Each robot arm of a massage table rides on a pod beside the bed, and the pod needs a side wall that guests may knock with their feet. It belongs to a 3 mm aluminium bottom plate with a half-round outer end of 133 mm radius and straight sides 185 mm long; from the plate's underside, the pod's lid begins 68 mm above, and screw heads that should not be seen stand 5 mm below. Wall and plate come off downward as one for service, the side toward the bed stays open, the floor is 222 mm below the plate, and 500 walls are needed a year.

One strip of 5052-H32 goes round all three sides: a straight leg of 185 mm, a half circle, and a second leg. It is laser-cut flat, 2 × 185 + π × 134 = 791 mm long, and rolled, so there is no joint in view. The alloy can be rolled, then welded to the plate and anodised with it.

The sheet is 2 mm thick. Its inner face follows the plate's edge at 133 mm, and the outside comes to 135 mm. The plate stiffens the wall along its whole length, about a quarter of the way up.

The wall is 89 mm high. It hangs 22 mm below the plate, which hides the screw heads from anyone standing. The laser leaves its edges sharp where feet can meet them, so all of them are rounded by 0.5 mm before the strip is rolled. At the top it ends 1 mm under the lid: a rolled and welded wall comes out up to about 0.5 mm higher or lower, and with a gap of only 0.2 mm some would push the lid up.

CAD program (build123d, mm):

```python
"""Pod skirt. z = 0 is its lower edge, 22 mm below the plate's underside; the open side toward the bed is at y = 0, and the half circle lies toward +Y."""

import math
from build123d import *

POD_R = 135
POD_X = 520
POD_INNER = 335
POD_Z = (200, 290, 320)
POD_SHEET = 2
LID_GAP = 1  # a rolled and welded wall comes out up to 0.5 higher or lower
EDGE_R = 0.5  # feet can meet the edges
X = Vector(1, 0, 0)
Z = Vector(0, 0, 1)
PITCH = {2.5: 0.45, 3: 0.5, 4: 0.7, 5: 0.8, 6: 1, 8: 1.25, 10: 1.5}


def polar(r, angle, z=0):
    return Vector(r * math.cos(math.radians(angle)), r * math.sin(math.radians(angle)), z)


def pair(v, middle=0):
    return middle - v, middle + v


def facing(at, z):
    return Plane(at, z_dir=z).location


def chamfered(points):
    """A polygon's corners; one with a third number is chamfered by it."""
    out = []
    for k, p in enumerate(points):
        for q in (points[k - 1], points[(k + 1) % len(points)]) if len(p) > 2 else (None,):
            t = p[2] / math.dist(p[:2], q[:2]) if q else 0
            out.append((p[0] + t * (q[0] - p[0]), p[1] + t * (q[1] - p[1])) if q else p)
    return [p for k, p in enumerate(out) if math.dist(p, out[k - 1]) > 1e-6]


def half_section(points):
    """A sketch to revolve about Z, from (radius, z) corners."""
    return Face(Wire.make_polygon([(r, 0, z) for r, z in chamfered(points)]))


def spun(points):
    return Solid.revolve(half_section(points), 360, Axis.Z)


def outline(points, z=0):
    """A sketch from (x, y) corners; one with a third number is rounded by it."""
    face = Face(Wire.make_polygon([(p[0], p[1], z) for p in points]))
    for p in points:
        if len(p) > 2:
            face = face.fillet_2d(p[2], [face.vertices().sort_by_distance((p[0], p[1], z))[0]])
    return face if face.normal_at().Z > 0 else -face


def drill_depth(hole):
    """To the drill's shoulder; a tap needs three pitches of room under it."""
    return hole.depth + (3 * PITCH[hole.d] if hole.kind == "tap" else 0.5 if hole.kind == "ream" else 0)


def drill_size(hole):
    return round(hole.d - PITCH[hole.d], 2) if "tap" in hole.kind else hole.d - 0.2 if "ream" in hole.kind else hole.d


def cutter(hole):
    r, small, deep = hole.d / 2, drill_size(hole) / 2, drill_depth(hole)
    wide, sunk = (hole.seat[0] / 2, hole.seat[1]) if hole.seat else (r, 0)
    mouth = [(wide, -0.05), (wide, sunk), (r, sunk or wide - r)] if hole.seat else [(r, -0.05)]
    floor = [(r, deep + 0.05), (0, deep + 0.05)] if "through" in hole.kind else [(r, deep), (0, deep)] if hole.kind == "flat" else [(r, hole.depth), (small, hole.depth), (small, deep), (0, deep + 0.364 * small)]
    return spun([(0, -0.05), *mouth, *floor]).moved(facing(hole.at, hole.way))


def finished(build, holes=()):
    """Drills the holes, and hands the piece over with them."""
    part = build.part.cut(*map(cutter, holes)) if holes else build.part
    part = Part(part.solids())
    part.holes = list(holes)
    return part


def stretches(r, straight, start, end):
    """The parts of a stadium's rim between two distances from the middle of its +X side: from, to, a frame at the part's start, and whether it is curved."""
    bend, parts = math.pi * r, []
    laps = [(-straight - bend, bend, (0, -straight), 180, True), (-straight, 2 * straight, (0, -straight), 0, False), (straight, bend, (0, straight), 0, True), (straight + bend, 2 * straight, (0, straight), 180, False)]
    for first, long, middle, angle, curved in laps:
        a, b = max(start, first), min(end, first + long)
        if b - a > 0.001:
            parts.append((a, b, Pos(*middle) * Rot(0, 0, angle) * (Rot(0, 0, math.degrees((a - first) / r)) if curved else Pos(0, a - first)), curved))
    return parts


def sector(inner, outer, angle):
    arc = lambda r: Edge.make_circle(r, start_angle=0, end_angle=angle)
    return Face(Wire([arc(outer), Edge.make_line(polar(outer, angle), polar(inner, angle)), arc(inner), Edge.make_line(X * inner, X * outer)]))


def rolled_piece(outer, thickness, straight, span, high, notches=(), edge=0):
    """A strip that follows a stadium's rim. span and notches are measured along its middle; a notch has its lower and upper edge too. edge: the radius of the strip's edges."""
    r = outer - thickness / 2

    def plan(start, end, grow=0):
        sides = pair(thickness / 2 + grow, r)
        return [at * (sector(*sides, math.degrees((b - a) / r)) if curved else outline([(sides[0], 0), (sides[1], 0), (sides[1], b - a), (sides[0], b - a)])) for a, b, at, curved in stretches(r, straight, start, end)]

    with BuildPart() as piece:
        extrude(plan(*span), high, dir=Z)
        for start, end, low, top in notches:
            extrude([Pos(0, 0, low) * f for f in plan(start, end, 1)], top - low, dir=Z, mode=Mode.SUBTRACT)
        if edge:  # all but the seams where a leg runs into the half circle
            fillet([e for e in piece.edges() if abs(abs(e.center().Y) - straight) > 0.01], edge)
    return finished(piece)


leg = POD_X - POD_INNER

result = rolled_piece(POD_R, POD_SHEET, leg, (0, 2 * leg + math.pi * (POD_R - POD_SHEET / 2)), POD_Z[1] - POD_Z[0] - LID_GAP, edge=EDGE_R)
```
